A breaker's toggle linkage hangs on a latched lever that must swing 14° forward to trip, even with the handle held, and be pushed back 1° past its latch to reset. From its 5 mm pivot pin, a 4 mm link pin sits 17.8 mm below and 16.5 mm forward, between links 3.3 mm apart that push it forward with up to 920 N on a 10.1 mm arm; the latch's face is 16 mm forward, 41 to 42.9 mm below; a 5 mm stop pin is 13.6 mm above and 1.3 mm behind; and the 5 mm reset pin moves from 27.2 mm below, 19.8 mm forward, to 34.4 and 14 mm. A 5 mm knee pin swings behind it, 17 mm from the link pin, between 11.3 and 22.6 mm below the pivot; 50,000 a year are needed, for 20,000 greased operations indoors.

The lever has to turn a large link force into a small latch force. The links push on a 10.1 mm arm and the nose is held about 41.7 mm out, so the latch carries 920 x 10.1 / 41.7 = 220 N.

It is blanked from 3 mm C45, which leaves 0.15 mm to each link, and hardened because its nose and cam edge slide. Everything it needs is in the outline, apart from two holes with 0.1 mm play.

- The cam edge lies one pin radius behind the reset pin's path, so the handle drives the lever through the full 15°.
- The tail's rear edge is set 2.5 mm off a line through the pivot, and lands on the stop pin at 14°.
- The rear edge is cut away to clear the knee pin by 1 mm when the breaker is on.

The arm is most stressed at the foot of the cam, where it is about 7 mm deep. Bending there is 220 x 12.6 / 24.5, or about 115 MPa.

The part in build123d (millimetres):

```python
"""Cradle, lying flat: the pivot pin's axis is at the origin, x points up and y forward."""

from build123d import *

def turned(x, y, angle):
    return Vector(x, y).rotate(Axis.Z, angle)


def corner(point, radius):
    return (point.X, point.Y, radius)


def heading(a, b):
    return -Vector(1, 0).get_signed_angle(b - a)


def about(pivot, corners):
    return [(v - pivot.X, d - pivot.Y, r) for v, d, r in corners]


SMALL_PIN = 4
PIN_D = 5
PIN_PLAY = 0.1
SMALL_HOLE, PIN_HOLE = SMALL_PIN + PIN_PLAY, PIN_D + PIN_PLAY
YOKE_PIVOT = Vector(-4, 50.5)
CRADLE_PIVOT = Vector(12.3, 51.5)
LINK_PIVOT = Vector(-5.5, 68)
LEAN = 14
TRIPPED = 8.7
RESET = 31.5
CRADLE_SWING = 14
CRADLE_RESET = 1
RESET_ARM = turned(0, 23.5, 33)
TAIL_ANGLE = 8.5
LEVER_T = 3
CAM_START, CAM_END = (CRADLE_PIVOT + (YOKE_PIVOT + RESET_ARM.rotate(Axis.Z, toggle - LEAN) - CRADLE_PIVOT).rotate(Axis.Z, -cradle)
                      for toggle, cradle in ((TRIPPED, -CRADLE_SWING), (RESET, CRADLE_RESET)))  # the reset pin's way along the cradle
CRADLE = about(CRADLE_PIVOT, [
    (-30, 67.5, 0.3), (-31.2, 64, 1), (-21.5, 53.8, 4), (-15, 53.8, 4), (-10, 55.8, 4), (4.8, 55.8, 3), (7.8, 46, 5.4), (15.5, 46, 5.4),
    *[corner(CRADLE_PIVOT + turned(x, y, TAIL_ANGLE), 1.5) for x, y in ((10.5, PIN_D / 2), (17, PIN_D / 2), (17, 6.5), (0, 6.5))],
    (-2.5, 72.8, 4.5), (-9.2, 72.8, 4.5), (-10.6, 67.3, 3),
    *[corner(CAM_START + turned(x, PIN_D / 2, heading(CAM_START, CAM_END)), r) for x, r in ((-4.3, 3), (5.3, 2))], (-26.3, 67.5, 1)])
corners = CRADLE
thickness = LEVER_T
holes = [((0, 0), PIN_HOLE), (LINK_PIVOT - CRADLE_PIVOT, SMALL_HOLE)]

with BuildPart() as part:
    with BuildSketch() as outline:
        Polygon(*[c[:2] for c in corners], align=None)
        for x, y, *r in corners:
            if any(r):
                fillet(outline.vertices().sort_by_distance((x, y, 0))[0], r[0])
        for centre, d in holes:
            with Locations(centre):
                Circle(d / 2, mode=Mode.SUBTRACT)
    extrude(amount=thickness, dir=(0, 0, 1))

result = part.part
```
